Behind each arc chamber, at the line end, we need an insulating sheet that lets hot gas out but closes the rest of the chamber toward the live terminal. One per pole makes 300,000 a year.

Heights are from the mounting plate, widths from the pole's centre plane.

The sheet slides from the front into grooves in the base. At their foot, at 10 mm, these are 19.5 mm apart from bottom to bottom and a little over 1 mm wide. Between the grooves the chamber goes on down to 3 mm, a little under 13 mm wide. There the live line strap passes under the sheet, then rises 0.45 mm outside it to the terminal, where it is 17 mm wide. The cover's underside, at 53.5 mm, closes the top. Above 40 mm the cover has an outlet reaching 7 mm to each side of the centre plane.

Just outside stands the terminal screw. Its head reaches 32.2 mm, plus the thickness of the customer's lug beneath it. The gas must pass above both. It comes from interrupting up to 10 kA at 415 V, in bursts of a few hundredths of a second.

Gas should leave high up, above the live screw, while everything lower stays shut. A flat sheet with its openings near the top does this except at its foot, and the grooves hold it without fasteners. Under the foot the strap's passage stays open. Gas can creep through it and up between sheet and strap, where 0.45 x 17 mm leaves about 8 mm², a sixteenth of the slots' area. It comes out at the live terminal, so the sheet as drawn misses the need to close the rest of the chamber. The line strap must be bent to rise 0.45 mm nearer, against the sheet, with its terminal end left where it is. The gas then presses the sheet onto the strap, and only the play beside the strap stays open, 2 x 0.2 x 2.5 mm = 1 mm². The short-circuit test at 10 kA must also watch for a flashover there.

I use 1 mm vulcanised fibre, which insulates, withstands short contact with hot gas and fits the narrow foot of the grooves. Outline and slots are cut in one stroke of a steel-rule die. The sheet is 19.2 mm wide and 43.2 mm high, so it ends 0.3 mm under the cover.

Two slots of 4.8 x 13.6 mm give 127 mm² for the gas. They start at 36.5 mm, which leaves 4.3 mm above the screw's head for the lug. Their outer edges lie 6.35 mm from the centre plane, inside the 7 mm of the cover's outlet. A web of 3.1 mm between them ties the strip above the slots to the rest of the sheet. The slots' corners are rounded to 1.4 mm.

CAD program (build123d, mm):

```python
"""Vent sheet."""

from build123d import *

DECK = 56
DECK_T = 2.5
SIDES = (-1, 1)
CHUTE_LEDGE = 10
FIBRE = 1
FIBRE_PLAY = 0.3
SHEET_W = 19.2
VENT_Z, VENT_W, VENT_WEB = (36.5, 50.1), 4.8, 3.1  # above the terminal screw and its lug


def mirrored(half):
    """Corners (x, y, radius) of one half, closed by their image in the x axis."""
    return half + [(x, -y, r) for x, y, r in reversed(half)]


def oblong(xs, width, radius):
    return mirrored([(xs[0], -width / 2, radius), (xs[1], -width / 2, radius)])


CHEEK_TOP = DECK - DECK_T - FIBRE_PLAY
VENT_OUTLINE = oblong((CHUTE_LEDGE, CHEEK_TOP), SHEET_W, 0.5)
VENT_SLOTS = [[(z, y + j * (VENT_W + VENT_WEB) / 2, r) for z, y, r in oblong(VENT_Z, VENT_W, 1.4)] for j in SIDES]
CUT = Mode.SUBTRACT
UPRIGHT = Plane((0, 0, 0), x_dir=(0, 0, 1), z_dir=(1, 0, 0))


def rounded(corners):
    with BuildSketch() as sketch:
        Polygon(*[c[:2] for c in corners], align=None)
        for x, y, radius in corners:
            if radius:
                fillet(sketch.vertices().sort_by_distance((x, y))[0], radius)
    return sketch.sketch


def plate(plane, corners, thickness, holes=(), mode=Mode.ADD):
    """Extrudes an outline with its holes (place, diameter) to both sides of a plane."""
    with BuildSketch(plane) as sketch:
        add(rounded(corners))
        for place, diameter in holes:
            with Locations(place):
                Circle(diameter / 2, mode=CUT)
    extrude(sketch.sketch, amount=thickness / 2, both=True, mode=mode)


outline = VENT_OUTLINE
slots = VENT_SLOTS

with BuildPart() as sheet:
    plate(UPRIGHT, outline, FIBRE)
    for slot in slots:
        plate(UPRIGHT, slot, FIBRE, mode=CUT)

result = sheet.part
```
